- Weather cover for a radio antenna that stands on a drone's front motor pod.
- Datum: the pod's upright neck, z = 0 on the shoulder round it; x points outward along the arm.
- Neck: Ø22 mm, 6 mm high, with an 18 mm bore that the antenna's coax comes up through.
- Antenna: a flat strip, 9 mm wide along x, 1.2 mm thick, upright from z = 13 to 69 mm, its middle at x = 1.
- The strip goes in from below before the cover is fitted, and must not rattle.
- Radio at 2.4 and 5.8 GHz has to pass on all sides.
- Rain, spray and the airflow of flight.
- 200 a year.

Metal would screen the antenna, so the cover is nylon: PA12, printed in powder, closed at the top and open only at the neck. A printed part can be hollow and tapered without a core to pull.

The foot is solid for 6.2 mm and bored to 22.3 mm, which gives the neck a bonded socket with 0.15 mm of glue a side. Round the bore at least 2.2 mm of nylon remains. Above it the shell thins to 1.7 mm and narrows from 31.5 x 27.2 mm to 18 x 15 mm. The strip needs no more room than that, and a slim top catches less wind.

Inside, a small block from z = 52 to 71.5 mm ends exactly at the strip's face. The strip is glued to it near its top, so it stands upright and can't shake. The whole cover is 73 mm high, with a 2 mm roof.

The model, in CadQuery:

```python
"""Antenna fin."""

import cadquery as cq

GLUE = 0.3  # play of a bonded socket, on the diameter
NECK_D = 22


def oblong(x0, x1, half, radius, z, inset=0):
    outline = (
        cq.Workplane("XY", origin=((x0 + x1) / 2, 0, z))
        .rect(x1 - x0 - 2 * inset, 2 * (half - inset))
        .val()
    )
    return outline.fillet2D(radius - inset, outline.Vertices())


def hull(rows, wall=0, drop=0):
    """A loft through rows. With wall it is the room inside, its highest row moved down by drop."""
    high = rows[-1][0]
    sections = [oblong(*sizes, z - drop * z / high, inset=wall) for z, *sizes in rows]
    return cq.Workplane(obj=cq.Solid.makeLoft(sections))


rows = [(0, -16.5, 15, 13.6, 13), (8, -15.5, 14.6, 13.3, 12.8), (22, -11.4, 12.6, 10.3, 9.8), (34, -9.8, 11.6, 9.2, 8.6), (47, -9, 11, 8.5, 8), (60, -8.5, 10.5, 8, 7.5), (73, -8, 10, 7.5, 7)]

neck = cq.Workplane("XY").circle((NECK_D + GLUE) / 2).extrude(6.2)
block = cq.Workplane("XY", origin=(1, -3.6, 52)).rect(6, 6).extrude(19.5)

result = (
    hull(rows)
    .cut(hull(rows, 1.7, 2))
    .union(hull([rows[0], (6.2, *rows[1][1:])], 1))
    .cut(neck)
    .union(block)
)
```
